- Outer segment of an aircraft wing, x 430 to 612 from the centreline. Stations s run aft from the nose, z up from the chord plane.
- Wing section: s 319 to 458 and 16.8 mm thick at the inner end; s 426 to 530.5 and 12.7 mm thick at the outer.
- Inner end: glued to the next segment, whose two rails, 3 mm wide and 5 high, reach 4 mm in at s 331 and 400, z 1.3, parallel to the wing spar.
- Wing spar: 8 mm tube, swept 28.5°, through x 430, s 357, z 2.2; glued.
- Outer end: a winglet is glued on.
- Elevon: nose radius 5 mm, turning ±25° on a fixed 6 mm tube at z 0.8, from s 417 at x 430 to s 489 at x 612. It is recessed at x 483 for a middle bearing, 21.2 mm wide out to a radius of 6.2 mm and narrowing to 10.2 mm at a radius of 8.6 mm.
- Loads: 8 N of lift in a 4 g pull-up; 3 N at the bearing.
- 100 a year, flown outdoors.

With the tube taking the bending, the shell only has to hold its shape and pass 8 N to the spar. That allows a 0.9 mm skin, filament-printed standing on the inner rib, which gives clean sections along the span. The filament is white PETG. PLA is stiffer, but it softens at about 60 °C, and a black PLA skin can pass that on the ground in summer sun and warp. White PETG stays cooler and holds its shape to about 70 °C. The part weighs about 55 g in it, 1 g more than in PLA. The next segment, the winglet and the elevon stand in the same sun, and a warped elevon could jam in its cove, so their designers are asked for white PETG too.

Skin this thin would ripple, so crossed ribs stand inside it as far as x 554, ending 3 mm under the surface; the narrower last 58 mm has none. They leave the middle open and save weight. The spar's sleeve has flats that merge into both skins where the wing is thin, and an 8.3 mm bore leaves room for glue.

The 1 mm inner rib has slots 0.3 mm wider than the neighbour's rails, so the segments cannot be glued on twisted. Two longer slots also pass through it. The outer end is open, and the winglet closes it.

The elevon turns in a cove of 5.5 mm radius, 0.5 mm clear of its nose. At x 483 a lug of 8 mm radius, 9 mm thick at its rim, carries the hinge tube in a 6.2 mm bore. It widens toward its foot, and a support carries it in the print.

CAD program (build123d, mm):

```python
"""Right wing tip, printed in white PETG: black PLA can warp in summer sun."""

import math
from bisect import bisect
from functools import cache
from build123d import *

LINES = [
    (0, -4, 607, 42, 7.5),
    (15, 0.5, 597, 41.5, 7.4),
    (30, 12, 562, 39.8, 7),
    (40, 27, 529, 36.8, 6.4),
    (50, 47, 494, 31.8, 5.5),
    (60, 69, 464, 27.4, 4.8),
    (70, 88, 441, 24, 4.3),
    (85, 107.5, 415, 20, 3.8),
    (100, 121.5, 398, 17.3, 3.5),
    (130, 143, 378, 14.2, 3.2),
    (160, 161, 369, 12.4, 3),
    (180, 173, 367, 11.6, 2.9),
    (200, 184.5, 368.5, 11.1, 2.8),
    (232.5, 203.5, 379.5, 10.5, 2.7),
]
TIP = (612, 426, 530.5, 6.2, 1.6)  # the outer wing runs straight from the last row to this one
REFLEX = 0.85  # the camber line crosses the chord here
TRAILING = 0.9  # thickness of the trailing edge, two beads
SKIN = 0.9
FRAME = 3  # depth of the ring ribs under the surface
FLOOR = 1  # bulkhead on the bed face of a segment, four layers
FIT = 0.3  # bores over their tubes, slots over their rails
GLUE = 0.1
SNUG = 0.2  # a push fit as printed; the elevons' seats are drilled to this size, so that they turn
FAR = 800  # reaches past the whole aircraft
WING_SEAM = 430
JOINT = LINES[-1][0]
RAIL_W = 3
RAIL_L = 3
SEAM_RAILS = (331, 400)
SEAM_RAIL_Z = 1.3
SEAM_RAIL_H = 5
RIB_PITCH, RIB_ANGLES, RIB_SETBACK = 60, (-35, 52), 7  # crossed ring ribs in the outer wings
TUBE_8 = (8, 6)
TUBE_6 = (6, 4)
SPAR_S, SPAR_Z, SPAR_SWEEP, SPAR_IN, SPAR_OUT = 250, 2.2, 28.5, 218, 446  # wing spar: station at the joint, lengths inboard and outboard of it
ELEVON_IN = 346.5
ELEVON_OUT = TIP[0]
ELEVON_CHORD = 38.5
COVE_R = 5.5
COVE_LIP = 3
HORN_X, HINGE_Z = 395, 0.8
HINGE_SPAR_L, HINGE_SPAR_END = 350, 246
LUG_AT = 95
LUG_R = 8
LUG_TOP = 4.5
LUG_BASE = 10
ADD, CUT, KEEP = Mode.ADD, Mode.SUBTRACT, Mode.INTERSECT
ON_BASE = (Align.CENTER, Align.CENTER, Align.MIN)
ALL = (-FAR, FAR)
SIDES = (1, -1)


def faired(rows, at):
    """The row at a place between the given rows, on a fair curve through them."""
    keys = [row[0] for row in rows]
    k = min(max(bisect(keys, at) - 1, 0), len(rows) - 2)

    def slope(i, c):
        a, b = max(i - 1, 0), min(i + 1, len(rows) - 1)
        if i in (a, b):
            return (rows[b][c] - rows[a][c]) / (keys[b] - keys[a])
        before, after = keys[i] - keys[a], keys[b] - keys[i]
        return ((rows[i][c] - rows[a][c]) / before * after + (rows[b][c] - rows[i][c]) / after * before) / (before + after)

    h = keys[k + 1] - keys[k]
    t = (at - keys[k]) / h
    return [(1 + 2 * t) * (1 - t) ** 2 * rows[k][c] + t * t * (3 - 2 * t) * rows[k + 1][c] + h * t * (1 - t) * ((1 - t) * slope(k, c) - t * slope(k + 1, c)) for c in range(1, len(rows[0]))]


def outer_row(x):
    return [a + (b - a) * (x - JOINT) / (TIP[0] - JOINT) for a, b in zip(LINES[-1], TIP)]


@cache
def row(x):
    """Leading edge, trailing edge, half thickness and camber at x."""
    if abs(x) >= JOINT:
        return outer_row(abs(x))[1:]
    return faired([(-LINES[1][0], *LINES[1][1:]), *LINES, outer_row(JOINT + 5)], abs(x))


def thickness_form(u):
    """Half thickness along the chord, 1 at its greatest."""
    return math.sqrt(u) * (1 - u) * math.sqrt(27) / 2


def surface(x, s, side=1):
    """Height of the upper (1) or lower (-1) surface."""
    lead, trail, half, camber = row(x)
    u = min(max((s - lead) / (trail - lead), 0), 1)
    return camber * u * (1 - u) * (REFLEX - u) / 0.115 + side * (half * thickness_form(u) + TRAILING / 2 * u)


def under(x, s, side, depth):
    """Height of the face that lies depth inside the surface, measured square to it."""
    downhill = Vector(surface(x - 0.1, s, side) - surface(x + 0.1, s, side), surface(x, s - 0.1, side) - surface(x, s + 0.1, side)) * side
    way = downhill.normalized() if downhill.length > 1e-9 else downhill
    leans = [math.radians(a) for a in range(0, 91, 6)]
    return side * min(side * surface(x + way.X * depth * math.sin(a), s + way.Y * depth * math.sin(a), side) - depth * math.cos(a) for a in leans)


def spread(count):
    """Fractions of the chord, close together at the nose."""
    return [(k / count) ** 2 for k in range(count + 1)]


def closed_section(points):
    """One curve from the trailing edge round the nose and back, closed by the blunt edge."""
    return Wire([Edge.make_spline(points, parameters=list(range(len(points)))), Edge.make_line(points[-1], points[0])])


def aerofoil(x, rise=0):
    """The outer section at x, its crest raised by rise."""
    lead, trail = row(x)[:2]
    stations = [lead + (trail - lead) * u for u in spread(16)]
    points = [(x, -s, surface(x, s, 1) + rise * thickness_form((s - lead) / (trail - lead))) for s in stations[::-1]] + [(x, -s, surface(x, s, -1)) for s in stations[1:]]
    return closed_section(points)


def hollow(x, depth):
    """The section of the room that lies depth under the surface; it ends where it is two beads wide."""
    lead, trail = row(x)[:2]
    ends = []
    for shut in (lead, trail):
        free = lead + (trail - lead) / 3
        for _ in range(16):
            s = (free + shut) / 2
            free, shut = (s, shut) if under(x, s, 1, depth) - under(x, s, -1, depth) > TRAILING else (free, s)
        ends.append(free)
    stations = [ends[0] + (ends[1] - ends[0]) * u for u in spread(16)]
    top, bottom = ([(x, -s, under(x, s, side, depth)) for s in stations] for side in SIDES)
    steps = list(range(len(stations)))
    return Wire([Edge.make_spline(top, parameters=steps), Edge.make_line(top[-1], bottom[-1]), Edge.make_spline(bottom[::-1], parameters=steps), Edge.make_line(bottom[0], top[0])])


def lofted(x0, x1, count, depth):
    places = [x0 + (x1 - x0) * k / count for k in range(count + 1)]
    return Solid.make_loft([hollow(x, depth) if depth else aerofoil(x) for x in places])


@cache
def wing(depth=0):
    """The right outer wing."""
    return lofted(JOINT, TIP[0] + 20, 3 if depth else 1, depth)


def point(x, s, z=0):
    return Vector(x, -s, z)


def about(middle, size):
    return middle - size / 2, middle + size / 2


def plan(z=0):
    """Sketches in (x, s); they extrude downward."""
    return Plane((0, 0, z), x_dir=(1, 0, 0), z_dir=(0, 0, -1))


def within(frame, plane):
    return Plane(frame * plane.location)


def slide_frame(s, z, side=1):
    """A frame on the wing joint with X along the wing spar, outboard."""
    return Pos(point(side * JOINT, s, z)) * Rot(0, 0, 90 - side * (90 + SPAR_SWEEP))


HINGE_SWEEP = math.degrees(math.atan((TIP[2] - LINES[-1][2]) / (TIP[0] - JOINT)))


def hinge_frame(side=1):
    s = row(HORN_X)[1] - ELEVON_CHORD / math.cos(math.radians(HINGE_SWEEP))
    return Pos(point(side * HORN_X, s, HINGE_Z)) * Rot(0, 0, -side * HINGE_SWEEP)


HINGE = hinge_frame()
SPAR = slide_frame(SPAR_S, SPAR_Z)


def block(x, y, z, mode=ADD, frame=Location()):
    """A box between the given ranges."""
    with Locations(frame * Pos(sum(x) / 2, sum(y) / 2, sum(z) / 2)):
        Box(abs(x[1] - x[0]), abs(y[1] - y[0]), abs(z[1] - z[0]), mode=mode)


def boss(a, b, d, mode=ADD, frame=Location()):
    """A cylinder from a to b."""
    way = Vector(b) - Vector(a)
    with Locations(frame * Plane(Vector(a), z_dir=way).location):
        Cylinder(d / 2, way.length, align=ON_BASE, mode=mode)


def bore(a, b, d, frame=Location()):
    boss(a, b, d, CUT, frame)


def shape(corners, radius=0):
    """A sketch of a polygon, its corners rounded."""
    turn = sum(a[0] * b[1] - a[1] * b[0] for a, b in zip(corners, [*corners[1:], corners[0]]))
    with BuildSketch() as outline:
        Polygon(*(corners if turn > 0 else corners[::-1]), align=None)
        if radius:
            fillet(outline.vertices(), radius)
    return outline.sketch


def prism(sketch, plane, amount, mode=ADD, both=False):
    """Extrudes a sketch from a plane."""
    extrude(sketch.moved(plane.location), amount=amount, dir=plane.z_dir, both=both, mode=mode)


def sleeve(frame, d, x0, x1, thin=False):
    """Takes a spar's six-sided sleeve, and the web that ties it to both skins, out of a room; in a thin wing its flats join the skins."""
    with BuildSketch() as section:
        sides = RegularPolygon((d + FIT) / 2 + SKIN, 6, major_radius=False, rotation=0 if thin else 30)
        Rectangle(sides.radius if thin else SKIN, 60)
    prism(section.sketch, within(frame, Plane.YZ.offset(x0)), x1 - x0, CUT)


def spar_bore(side=1, play=FIT):
    bore((-SPAR_IN - 5, 0, 0), (SPAR_OUT + 1, 0, 0), TUBE_8[0] + play, slide_frame(SPAR_S, SPAR_Z, side))


def hinge_lug(gap=0):
    """The bearing in the middle of the elevon, in the hinge frame."""
    top, base, foot = LUG_TOP + gap, LUG_BASE + gap, COVE_R + GLUE + gap
    with BuildPart() as lug:
        with BuildSketch():
            add(shape([(LUG_AT - base, 0), (LUG_AT - base, foot), (LUG_AT - top, LUG_R + gap), (LUG_AT + top, LUG_R + gap), (LUG_AT + base, foot), (LUG_AT + base, 0)]))
        revolve(axis=Axis.X)
    return lug.part


@cache
def cove():
    """The room that the elevon turns in."""
    with BuildPart() as room:
        with BuildSketch(within(HINGE, Plane.YZ)):
            Circle(COVE_R)
            add(shape([(COVE_LIP, -15), (COVE_LIP, 15), (-60, 15), (-60, -15)]))
        extrude(amount=HINGE_SPAR_L, both=True)
        block((ELEVON_IN, FAR), ALL, ALL, KEEP)
        add(hinge_lug().moved(HINGE), mode=CUT)
    return room.part


def ring_ribs(x0, x1):
    """Crossed ribs that stand FRAME deep inside the skin."""
    with BuildPart() as ribs:
        with BuildSketch(plan()):
            for angle in RIB_ANGLES:
                for k in range(-3, 10):
                    x = JOINT + RIB_PITCH * (k * (1 if angle < 0 else 2) + 0.7)
                    with Locations((x, row(JOINT)[0] + 70 + (x - JOINT) / 2)):
                        Rectangle(FAR, SKIN, rotation=angle)
            add(shape([(x, row(x)[edge] + RIB_SETBACK) for x, edge in ((x0 - 2, 0), (x1 + 2, 0), (x1 + 2, 1), (x0 - 2, 1))]), mode=KEEP)
        extrude(amount=20, both=True)
        add(wing(FRAME), mode=CUT)
    return ribs.part


def wing_room(x0, x1):
    """The inside of an outer wing segment, open at its outboard end."""
    with BuildPart() as behind:
        block(ALL, (-100, COVE_R + SKIN), ALL, frame=HINGE)
        block((ELEVON_IN - 1.2, FAR), ALL, ALL, KEEP)
    with BuildPart() as room:
        add(wing(SKIN))
        block((x0 + FLOOR, x1 + 1), ALL, ALL, KEEP)
        add(behind.part, mode=CUT)
        sleeve(SPAR, TUBE_8[0], -20, SPAR_OUT + 20, thin=x0 >= WING_SEAM)
    return room.part


def hinge_bore():
    bore((HINGE_SPAR_END - HINGE_SPAR_L - 0.5, 0, 0), (HINGE_SPAR_END + 0.5, 0, 0), TUBE_6[0] + SNUG, HINGE)


def seam_frame(s):
    """A frame on the seam between wing root and tip, with X along the wing spar."""
    return Pos(point(WING_SEAM, s, SEAM_RAIL_Z)) * Rot(0, 0, -SPAR_SWEEP)


@cache
def make_right_wing_tip():
    with BuildPart() as panel:
        add(wing())
        block((WING_SEAM, ELEVON_OUT), ALL, ALL, KEEP)
        add(wing_room(WING_SEAM, ELEVON_OUT).cut(ring_ribs(WING_SEAM + 10, ELEVON_OUT - RIB_PITCH)), mode=CUT)
        add(cove(), mode=CUT)
        spar_bore()
        hinge_bore()
        with BuildSketch(Plane.YZ.offset(WING_SEAM)):
            with Locations((-row(WING_SEAM)[0] - 62, 1.5)):
                SlotOverall(24, 6)
            with Locations((-row(WING_SEAM)[0] - 23, 1.5)):
                SlotOverall(10, 5)
        extrude(amount=FLOOR + GLUE, mode=CUT)
        for s in SEAM_RAILS:
            block(about(0, 2 * RAIL_L), about(0, RAIL_W + FIT), about(0, SEAM_RAIL_H + SNUG), CUT, seam_frame(s))
    return panel.part


result = make_right_wing_tip()
```
